Lower surface of an aircraft's stabiliser, 962 mm wide between its two fins.

Datum: centreline and leading edge. The chord is 299 mm. The outside lies below the chord line by 8 mm at 14 aft, 15.5 at 100, 14.6 at 152, 10.7 at 212 and 1 at the trailing edge. A nose strip forms the leading edge, with a glue lip from 4 to 14 mm aft. Ribs stand at 0, 228 and 272 mm to each side, and at the ends; spars at 70 and 212 mm aft.

The elevators hinge on the upper skin, 227 mm aft, and fill the rear from the centre to 461 mm on each side. They swing 25° up and 20° down. Behind this skin, at 250 mm to each side, sits a servo 20 mm wide and 55 mm long over its tabs, centred 142 mm aft; it must come out from below.

The tail bears about 150 N either way, and the skin helps to carry it. One per aircraft, outdoors.

The surface curves in one direction only, so a flat sheet can make it. I take 1 mm birch plywood, cut flat by laser and steamed over a form. Glued to ribs, spars and nose strip, it makes a closed box with the upper skin and carries shear, which a film covering would not.

It starts on the nose strip's lip, where the curve is gentle enough for wood. Its rear is cut away 1 mm ahead of the hinge line, for the elevators' swing, and 1.5 mm beyond their outer ends. A strip about 18 mm wide at each end runs on to the trailing edge and closes the outline beside the fins.

Two openings of 24 × 58 mm let each servo out with its tabs, 2 mm clear at the sides. They lie between the ribs at 228 and 272 mm, so the weakened skin has support close by. Corners have a 2 mm radius. Only the outside is painted; the inside is for glue.

The part in CadQuery (millimetres):

```python
"""Stabiliser bottom skin. x runs to port from the centreline, y aft and z up from the chord line; the leading edge lies at y = 1392, not at 0."""

import math
import cadquery as cq

FIN_LEAN = 17.5
BOND = 0.1
SKIN = 1
NOSE_SHARE = 0.115  # plywood can't take the leading edge's curve: the skins begin on the lips of a sintered strip
BOOM_X = 612
FIN_SPAN = 388
STAB_LEAD = 1392
STAB_CHORD = 299
ELBOW = 14
TAIL_HINGE = 0.76
ELEVATOR_SERVO = (250, STAB_LEAD + 152)
SERVO_OFF = -10
THROW_GAP = 1
SURFACE_GAP = 1.5


def sin(a):
    return math.sin(math.radians(a))


def steps(a, b, count):
    return [a + (b - a) * k / count for k in range(count + 1)]


def tail_shape(s):
    """Symmetric, 10% thick."""
    return 0.128 * s * (1 - s * s) * (1 + 0.1 * s * s)


def outer(v):
    return complex(STAB_CHORD * v * v, STAB_CHORD * tail_shape(v) + SKIN * v * v)


def flat(s, wall=0):
    """(y, z) of the lower surface at share s * s of the chord, wall inside it."""
    run = outer(min(s + 1e-4, 1)) - outer(s - 1e-4)
    p = outer(s) - 1j * wall * run / abs(run)
    return STAB_LEAD + p.real, -p.imag


STAB_HALF = BOOM_X - FIN_SPAN * sin(FIN_LEAN) - ELBOW
ELEVATOR = (1, STAB_HALF - 20)  # short of the rudders' sweep

shares = steps(NOSE_SHARE, 1, 20)
outside = [flat(s) for s in shares]
inside = [flat(s, SKIN) for s in shares]
parameters = list(range(len(shares)))

skin = (
    cq.Workplane("YZ")
    .spline(outside, parameters=parameters)
    .lineTo(*inside[-1])
    .spline(inside[::-1], parameters=parameters)
    .close()
    .extrude(STAB_HALF - BOND, both=True)
)

# Openings through the skin along z
flap_front = STAB_LEAD + TAIL_HINGE * STAB_CHORD - THROW_GAP
flap_gap = (
    cq.Workplane("XY")
    .center(0, flap_front + 130 / 2)
    .box(2 * (ELEVATOR[1] + SURFACE_GAP), 130, 120)
    .edges("|Z")
    .fillet(2)
)
servo_openings = (
    cq.Workplane("XY")
    .pushPoints([(s * ELEVATOR_SERVO[0], ELEVATOR_SERVO[1] + SERVO_OFF) for s in (1, -1)])
    .box(24, 58, 120)
    .edges("|Z")
    .fillet(2)
)

result = skin.cut(flap_gap).cut(servo_openings)
```
